The tether mast of an underwater vehicle swings on a hollow pivot between two cheeks. An M8 screw runs through the pivot and ends in a lock nut, 13 mm across flats, outside the starboard cheek.

That cheek's hole is 18 mm wide, so the nut would fall into it. The pivot ends 0.5 mm inside the cheek's outer face, and must stay free to slide when the nut is tightened: the nut sets how stiffly the mast swings. We need something that carries the nut across the hole. The cheek's face is rounded to a 21 mm radius about the pivot. A side pull on the tether can put 1 kN along the screw. Cheek and screw are stainless steel and lie in the sea. Twelve a year.

A flat ring does the job: 28 mm outside, 8.4 mm inside, 2 mm thick. It is cut by laser from 316 sheet, the same family of metal as the cheek and the screw, so it starts no galvanic corrosion between them. Sea water can still pit 316 in the tight gap under the ring, so rinse it with fresh water after a dive, and look there whenever the nut is off.

The outside leaves a 5 mm wide seat round the 18 mm hole and stays well within the cheek's face. The ring touches only the cheek, so the pivot can still move in its 0.5 mm of room.

The nut presses at a radius of 6.5 mm and the cheek holds at 9 mm, so the ring is coned by the 2.5 mm between. At 1 kN that puts about 120 MPa at its bore, against a yield of 205. The usual torque for an M8 screw would pull about 10 kN and dish the ring for good, so tighten the nut only until the mast swings stiffly.

The model, in build123d:

```python
"""Mast washer."""

import math
from build123d import *

LEAD_IN = 0.5
MAST_WASHER_T = 2


def arc(a, b, radius):
    """The short arc from a to b; it turns left if the radius is positive."""
    chord = b - a
    sag = abs(radius) - math.sqrt(max(radius**2 - chord.length**2 / 4, 0))
    return Edge.make_three_point_arc(a, (a + b) / 2 + Vector(chord.Y, -chord.X).normalized() * math.copysign(sag, radius), b)


def outline(points, plane=Plane.XY):
    """A face through points (u, v); (u, v, radius) is reached on an arc."""
    edges = []
    for a, b in zip(points[-1:] + points[:-1], points):
        p, q = Vector(*a[:2]), Vector(*b[:2])
        if (q - p).length > 1e-6:
            edges.append(arc(p, q, b[2]) if len(b) > 2 else Edge.make_line(p, q))
    face = Face(Wire(edges))
    return plane * (face if face.normal_at().Z > 0 else -face)


class Sharp(tuple):
    """A corner that gets no lead-in."""


def turned(points, lead_in=LEAD_IN):
    """The half section (r, z) of a turned piece, with a lead-in on each square outside corner."""
    ring = list(zip(points[-1:] + points[:-1], points, points[1:] + points[:1]))
    hand = math.copysign(1, sum(a[0] * b[1] - b[0] * a[1] for a, b, _ in ring))
    broken = []
    for before, corner, after in ring:
        c = Vector(*corner[:2])
        a, b = Vector(*before[:2]) - c, Vector(*after[:2]) - c
        square = len(corner) == len(after) == 2 and abs(a.dot(b)) < 1e-6 and hand * b.cross(a).Z > 0
        if lead_in and square and corner[0] > 0 and not isinstance(corner, Sharp) and min(a.length, b.length) >= 2.9 * lead_in:
            broken += [tuple(c + way.normalized() * lead_in)[:2] for way in (a, b)]
        else:
            broken.append(corner)
    return outline(broken, Plane.XZ)


def sleeve(inner, outer, low, high, lead_in=LEAD_IN):
    return turned([(inner, low), (outer, low), (outer, high), (inner, high)], lead_in)


with BuildPart() as washer:
    revolve(sleeve(4.2, 14, 0, MAST_WASHER_T, 0), Axis.Z)

result = washer.part
```
